Ten of these discs load a robot arm while it is run in. They slide onto a 32 mm round bar, five on each side of a holder, and are clamped there by collars. Together they must weigh at least 150 kg, but one person lifts each of them to the bar, so none may exceed 20 kg. The bar's axis lies 120 mm above the plate that carries the holder, which the discs must clear, and the bar has almost 600 mm free on each side. With 200 arms a year, 2,000 discs are needed.

Plain steel is dense and needs no strength here, so S235 does. Each disc is a slice sawn from round bar, then faced, turned and bored.

A diameter of 230 mm leaves 5 mm to the plate under it. At 50 mm thickness a disc weighs (230² - 32.4²) × π/4 × 50 mm³ × 7.85 g/cm³ = 16 kg. Ten make 160 kg, and each stays 4 kg under the lifting limit. Five take 250 mm of the bar, so there is room to add more.

The bore is 32.4 mm: 0.4 mm of play lets a disc slide on by hand without much rattle. All edges are chamfered by 1 mm, for the hands that carry it and to find the bar's end. Paint keeps rust off.

CAD program (CadQuery, mm):

```python
"""Weight disc."""

import cadquery as cq

LEAD = 1
WEIGHT_D = 230
WEIGHT_DISC = 50
BAR = 32

result = (
    cq.Workplane("XY")
    .circle(WEIGHT_D / 2)
    .circle((BAR + 0.4) / 2)
    .extrude(WEIGHT_DISC)
    .edges("%CIRCLE")
    .chamfer(LEAD)
)
```
